The pump's casing is 2 mm stainless sheet, too thin to hold a thread. Design the threaded piece that gives the fill plug and the drain plug their hold. Both places take the same piece, so we need 40,000 a year.

It goes in from inside the casing, through a 17.5 mm hole in a flat seat. Take the sheet's outer face as zero. The plug is G1/4 with 12 mm of thread under its head. Below the head lies a bonded seal 1.5 mm thick and 18.7 mm across, whose rubber lip presses on a circle of 14.4 to 15 mm. That lip must find a flat face at zero.

At the filler, a plate inside the casing stands 10 mm to one side of the hole's centre. At the drain, a plate lies 18 mm in from zero. The water is clean, up to 80 °C and 8 bar, and may stand for months.

The seal's lip decides the shape. It presses at 15 mm, inside the 17.5 mm hole, so the sheet alone gives it nothing to seal on. A spigot 17.4 mm across and 2 mm long therefore fills the hole and ends level with the sheet's outside.

Behind it the body is 19 mm across. That leaves a 0.75 mm shoulder all round on the inside of the sheet, and 0.5 mm to the plate beside the filler. Pressure pushes the boss outward onto this shoulder with 284 mm² × 0.8 = 227 N, so the weld round its inner rim need not hold it against the water. The weld has to seal, and to keep the round boss from turning in its hole when the plug is tightened or loosened.

The body is 9 mm long and threaded throughout; the spigot's bore is plain. With its seal the plug reaches 10.5 mm in, so 8.5 mm of thread engages.

It is turned from 304 bar in one clamping and parted off. 304 matches the casing for welding and does not rust in standing water.

CAD program (FreeCAD, mm):

```python
"""Plug boss. Its spigot fills the casing's hole and is the face for the plug's seal.

z = 0 is the body's inner end and z points out of the casing; the brief's zero, the sheet's outer face, is at z = 11.
"""

import FreeCAD as App
import Part
from FreeCAD import Vector

G_PLUG = 13.16
SHEET = 2  # the casing's thickness, and so the spigot's length
PLUG_HOLE = 17.5
BOSS_D = 19
BOSS_L = 9

bore, spigot, top = G_PLUG / 2, PLUG_HOLE / 2 - 0.05, BOSS_L + SHEET

boss = Part.makeCylinder(BOSS_D / 2, BOSS_L)
boss = boss.fuse(Part.makeCylinder(spigot, SHEET, Vector(0, 0, BOSS_L)))
result = boss.cut(Part.makeCylinder(bore, top + 2, Vector(0, 0, -1))).removeSplitter()
Part.show(result)
```
